The deck is the floor of a four-rotor aircraft: four arms are clamped beneath it and the electronics stand on it. Datum: centre of the rotor pattern, x left, y aft, in mm; every position repeats at -x.

- Arm roots, 35 degrees from the cross axis: M3 screws from below at (21, ±27.4). The deck must hold their threads.
- Controller boards: M3 screws from below at (15.25, ±15.25), also held by the deck.
- Posts on top, with M3 screws from below: (16, -93.5), (12.25, ±38.5), (10, 104).
- Video transmitter: M3 screws from below at (12.75, 59.25) and (12.75, 84.75).
- Cable tie, 2.5 x 1, through (7.8, 45).
- Upright camera plates at x = 11, with tabs 5 x 3 at y = -102 and -91.
- Each arm brings a bending moment of 3.6 N·m.
- Outdoors, dry; light; 10,000 a year.

Every neighbour meets a flat face, so the deck is a flat blank, stamped from 1.9 mm 6061-T6 strip and anodised.

Where the deck must hold a thread I choose knurled nuts that broach into 4.2 mm holes. Their 1.5 mm shanks fit within the strip, and the screws pull their flanges against the top face. They need 4.4 mm from hole centre to edge; at the arm screws the outline leaves 4.5 mm. All other screws, and the tie, pass through 3.2 mm holes.

The outline follows the work. It flares to about 53 mm over the arm roots, with edges nearly square to the arms, and narrows between them and towards the tail. It is 220 mm long.

The camera tabs get slots of 5.2 x 3.2 mm. Windows take out metal between the screws. The narrowest web, between a tab slot and a front post's hole, is 2.0 mm, still wider than the strip is thick, so it can be punched.

The part in CadQuery (millimetres):

```python
"""Deck."""

from math import cos, radians, sin, tan
import cadquery as cq

MOTOR_X, MOTOR_Y = 141, 117.5
SWEEP = 35  # of each arm from the cross axis
CORNERS = [(1, -1), (-1, -1), (-1, 1), (1, 1)]  # front left, front right, rear right, rear left
SIDES = (1, -1)
PLATE_T = 1.9
CHEEK_T = 3
M3_HOLE = 3.2
PRESS_NUT_HOLE = 4.2
NOSE_POST, INNER_POST, TAIL_POST = (16, -93.5), (12.25, 38.5), (10, 104)
STACK = 30.5  # standard square of controllers
VTX_Y, VTX_PATTERN = 72, 25.5  # standard square of video transmitters
ROOT_SCREW = (-150, -5)  # into a press nut
NOSE = [(7.5, -107, 3), (10, -110, 1.5), (15, -108.5, 5), (22, -95, 6)]
WAIST = [(18.5, 7, 8), (20.8, 12, 5), (20.8, 19.5, 5), (27.5, 28.5, 5), (17.5, 44, 4)]
DECK_NECK = (16.5, -85.5, 5)
DECK_TAIL = [(19.5, 50, 4), (19.5, 89, 4), (14.5, 97, 5), (15, 107.5, 3), (10, 110.5, 2), (5, 107, 3)]
DECK_WINDOW = [(5, -84, 1.2), (13, -84, 1.2), (13, -72, 1.2)]
DECK_VENTS = [  # under the camera, in the neck, under the stack and under the transmitter
    [(6.5, -103, 3), (6.5, -88, 3)], [(1.5, -84, 1.2), (8.5, -70, 2)],
    [(8, -34.5, 3), (16, -27, 3), (10.5, -20, 3), (10.5, -13.5, 2)], [(11.5, -9, 4), (11.5, 9, 4)], [(10.5, 13.5, 2), (10.5, 20, 3), (16, 27, 3), (8, 34.5, 3)],
    [(8.5, 54, 3), (8.5, 63.5, 2), (15.5, 63.5, 2), (15.5, 80.5, 2), (8.5, 80.5, 2), (8.5, 87, 3)]]
CAMERA_W = 19
CAMERA_Y = -105
CHEEK_X = (CAMERA_W + CHEEK_T) / 2
TAB_L = 5
TAB_PLAY = 0.2
LOW_TABS = (3, 14)
TIE_Y = 45
TIE_T = 1
TIE_LEAD = (4.6, 10.6)
POWER_D = 4.4


def on_arm(u, v, corner=(1, 1)):
    """The place (x, y) of a point of the arm at that corner."""
    c, s = cos(radians(SWEEP)), sin(radians(SWEEP))
    return corner[0] * (MOTOR_X + u * c - v * s), corner[1] * (MOTOR_Y + u * s + v * c)


def pair(x, y):
    return [(side * x, y) for side in SIDES]


def four(x, y, middle=0):
    return [(i * x, middle + j * y) for i, j in CORNERS]


def across(half):
    """A left half with its mirror image about x = 0."""
    return half + [(-x, y, r) for x, y, r in reversed(half) if x]


def mirrored(corners):
    """A left outline and its twin on the right."""
    return [[(side * x, y, r) for x, y, r in corners] for side in SIDES]


def along(half):
    """The mirror image of a run of corners about y = 0, in reverse."""
    return [(x, -y, r) for x, y, r in reversed(half)]


def outline(corners):
    """A closed wire through corners (x, y, radius)."""
    points = [cq.Vector(x, y) for x, y, _ in corners]
    sketch = cq.Workplane("XY")
    for i, (_, _, r) in enumerate(corners):
        point = points[i]
        back = (points[i - 1] - point).normalized()
        ahead = (points[(i + 1) % len(points)] - point).normalized()
        half_angle = back.getAngle(ahead) / 2
        reach = r / tan(half_angle)  # from the corner to the ends of its arc
        start = point + back * reach
        middle = point + (back + ahead).normalized() * (r / sin(half_angle) - r)
        end = point + ahead * reach
        sketch = sketch.lineTo(start.x, start.y) if i else sketch.moveTo(start.x, start.y)
        sketch = sketch.threePointArc((middle.x, middle.y), (end.x, end.y))
    return sketch.close()


INNER_POSTS = four(*INNER_POST)
POSTS = pair(*NOSE_POST) + INNER_POSTS + pair(*TAIL_POST)
STACK_HOLES = four(STACK / 2, STACK / 2)
VTX_TAPS = four(VTX_PATTERN / 2, VTX_PATTERN / 2)
VTX_HOLES = [(x, VTX_Y + y) for x, y in VTX_TAPS]
ROOT_HOLES = four(*on_arm(*ROOT_SCREW))
TIE_HOLES = pair(TIE_LEAD[0] + POWER_D / 2 + TIE_T, TIE_Y)
SLOT = (TAB_L + TAB_PLAY, CHEEK_T + TAB_PLAY)
DECK = {"edge": across([*NOSE, DECK_NECK, *along(WAIST), *WAIST, *DECK_TAIL]),
        "windows": mirrored(DECK_WINDOW) + [across(vent) for vent in DECK_VENTS],
        "holes": {M3_HOLE: POSTS + VTX_HOLES + TIE_HOLES, PRESS_NUT_HOLE: ROOT_HOLES + STACK_HOLES},
        "slots": [place for y in LOW_TABS for place in pair(CHEEK_X, CAMERA_Y + y)]}


def flat_plate(edge, windows, holes, slots=()):
    plate = outline(edge).extrude(PLATE_T)
    for window in windows:
        plate = plate.cut(outline(window).extrude(PLATE_T))
    if slots:
        plate = plate.cut(cq.Workplane("XY").pushPoints(slots).slot2D(*SLOT, 90).extrude(PLATE_T))
    for d, places in holes.items():
        plate = plate.cut(cq.Workplane("XY").pushPoints(places).circle(d / 2).extrude(PLATE_T))
    return plate


result = flat_plate(**DECK)
```
